- Closes the back of a firefighting robot's electronics housing, and carries its rear camera and connections.
- Positions are from the middle of the lower edge, seen from outside.
- Outside width 330 mm; 146 mm between deck and lid rim. The flat side walls, 6.35 mm aluminium 5052, end 110 mm ahead of the rear face.
- Camera: lens opening 22 mm at 118 mm up; three M3 screws pass on a 38 mm circle, one at the top.
- Isolator with a 22 mm neck and a nut: 75 right, 95 up.
- Fittings without nuts: charge socket M20 × 1.5 at 75 left, 95 up; vent M12 × 1.5 at 120 left, 95 up; M16 × 1.5 sockets at 120 left and 40 left, both 63 up.
- Side guards: one M6 screw in each flank, 55 mm ahead of the rear face, 126 up.
- IP65, knocks in reversing.
- 20 a year.

Four fittings come without nuts, so the wall itself must hold their threads. In 6.35 mm sheet a 1.5 mm pitch gets four turns, and the M6 guard screws get six. 5052-H32 folds well and welds to the side walls.

I fold the wall to a U instead of welding three plates. That takes the welds out of the corners, where knocks land, and puts each seam on a flat face 110 mm ahead, where it is easy to reach and to make tight. The flanks also give the guard screws their seat.

The inside radius is 10 mm, 1.57 times the sheet's thickness. Handbooks give 1.5 times, 9.5 mm, as the least for 5052-H32 this thick; at 8 mm, 1.26 times, the outside of the bends may crack. Outside, the corners come to 16.35 mm. I ask the designer of the lid, its gasket and its rim for the same corners; at 14.35 mm they would stand 0.8 mm proud of the wall. The bends start 149 mm from the middle; the outermost hole, for a socket, ends at 128 mm, so every fitting sits on flat sheet. The blank is laser-cut and folded, then drilled and tapped. The isolator gets a plain 22.5 mm hole for its nut.

CAD program (CadQuery, mm):

```python
"""Rear wall. Its outer face lies at x = 300 and looks along +x; seen from outside, y runs to the right from the middle, and z up from the lower edge. The fittings' _Y values count to the left."""

import cadquery as cq

FLAT = 6.35
SKIN = FLAT  # the wall's thickness
CLEAR = {3: 3.4, 4: 4.5, 5: 5.5, 6: 6.6, 8: 9, 10: 11}
HULL_Z = 178
HULL_R = 112
DECK_Z = HULL_Z + HULL_R
BODY_X, BODY_Y, WALL_H, WALL_SEAM, WALL_R = 300, 165, 146, 190, 10  # WALL_R: inside the bends, at least 1.5 times the sheet
GUARD_Z = 416
GUARD_SCREW = 245
CAMERA_Z = 408
BEZEL_PCD = 38
LENS_HOLE = 22
ISOLATOR_Y, CHARGE_Y, VENT_Y, PANEL_Z, FIBRE_Z = -75, 75, 120, 385, 353
RELEASE_Y = 40  # socket for an outside 24 V pack, which frees the brakes of a dead robot for towing
PANEL_HOLE = 22.5


def bent_block(length, width, radius):
    """A block from the seam towards +x, with its two far upright edges rounded."""
    return (
        cq.Workplane("XY", origin=(WALL_SEAM, 0, 0))
        .box(length, width, WALL_H, centered=(False, True, False))
        .edges("|Z and >X")
        .fillet(radius)
    )


length = BODY_X - WALL_SEAM
wall = bent_block(length, 2 * BODY_Y, WALL_R + SKIN).cut(
    bent_block(length - SKIN, 2 * (BODY_Y - SKIN), WALL_R)
)

# guard screws, through both side walls
wall = (
    wall.copyWorkplane(cq.Workplane("XZ", origin=(0, -BODY_Y, 0)))
    .pushPoints([(GUARD_SCREW, GUARD_Z - DECK_Z)])
    .hole(6)
)

# fittings in the end wall
wall = wall.copyWorkplane(cq.Workplane("YZ", origin=(BODY_X, 0, 0)))
for y, diameter in ((ISOLATOR_Y, PANEL_HOLE), (CHARGE_Y, 20), (VENT_Y, 12)):
    wall = wall.pushPoints([(-y, PANEL_Z - DECK_Z)]).hole(diameter, SKIN)
wall = wall.pushPoints([(-VENT_Y, FIBRE_Z - DECK_Z), (-RELEASE_Y, FIBRE_Z - DECK_Z)]).hole(16, SKIN)

# camera: lens and bezel screws
wall = (
    wall.copyWorkplane(cq.Workplane("YZ", origin=(BODY_X, 0, CAMERA_Z - DECK_Z)))
    .pushPoints([(0, 0)])
    .hole(LENS_HOLE, SKIN)
    .polarArray(BEZEL_PCD / 2, 90, 360, 3)
    .hole(CLEAR[3], SKIN)
)

result = wall
```
